Each mower has three swinging blades, and each blade needs a pivot: 90,000 a year. The pivot stays in the plastic blade disc for good, while blades get changed by the owner.

Heights from the disc's underside. Above it, the disc has a boss with a 6.96 mm bore, 7.8 mm high; a fixed shield runs 14 mm up. The blade is 0.7 mm thick with a 7.3 mm hole, and swings between 0.5 and 1.2 mm below. Under it comes a flat locking plate, from 1.4 to 3.9 mm below. It goes over the pivots by 7.8 mm holes and then turns, so that slots 5.9 mm wide hold it up. Nothing should hang more than 8 mm below.

At 3,350 rpm a blade pulls sideways with 30 N; allow 300 N for a stone. Wet grass, and sap.

The pin has three jobs on one axis: sit tight in plastic, let the blade swing and hold up the plate. I head it from 7 mm stainless 304 wire, with neck and knurl rolled in.

The head, 11 × 2 mm, lies on top of the boss. If the knurl ever works loose, the pin still cannot drop out. Below the disc the full 7 mm runs on to 1.3 mm, so the blade swings on a plain round with 0.3 mm of play.

Then comes a neck of 5.6 mm, 2.6 mm long, for the plate's slots. The tip below it is 7 mm again and 2 mm high: it passes the 7.8 mm holes, but not the slots. A small chamfer leads plate and blade on.

The stone's 300 N acts only 0.85 mm below the disc, so the pin bends with under 10 MPa.

The part in CadQuery (millimetres):

```python
"""Blade pin. Knurled into the disc; the blade swings on it, and the locking plate (the carrier) locks into its neck.

z is the height over the ground with the mower set to its highest cut; the disc's underside lies at z = 61.2.
The knurl, on the shank within the disc's bore only, is not drawn.
"""

import cadquery as cq

CUT_Z = 60
PIVOT_D = 7
PIVOT_NECK = 5.6
PIVOT_HEAD = (11, 2)
DISC_BOSS_Z = 69
CARRIER_T = 2.5
CARRIER_GAP = 0.2

CARRIER_TOP = CUT_Z - CARRIER_GAP
NECK_FOOT, NECK_TOP = CARRIER_TOP - CARRIER_T, CUT_Z - 0.1
PIVOT_TIP = NECK_FOOT - 2

r, neck, (head, high) = PIVOT_D / 2, PIVOT_NECK / 2, PIVOT_HEAD
pin = (
    cq.Workplane("XZ")
    .moveTo(0, PIVOT_TIP)
    .lineTo(r - 0.5, PIVOT_TIP)
    .lineTo(r, PIVOT_TIP + 0.5)
    .lineTo(r, NECK_FOOT)
    .lineTo(neck, NECK_FOOT)
    .lineTo(neck, NECK_TOP)
    .lineTo(r, NECK_TOP)
    .lineTo(r, DISC_BOSS_Z)
    .lineTo(head / 2, DISC_BOSS_Z)
    .lineTo(head / 2, DISC_BOSS_Z + high - 0.6)
    .tangentArcPoint((-0.6, 0.6))
    .lineTo(0, DISC_BOSS_Z + high)
    .close()
    .revolve(360, (0, 0), (0, 1))
)

result = pin
```
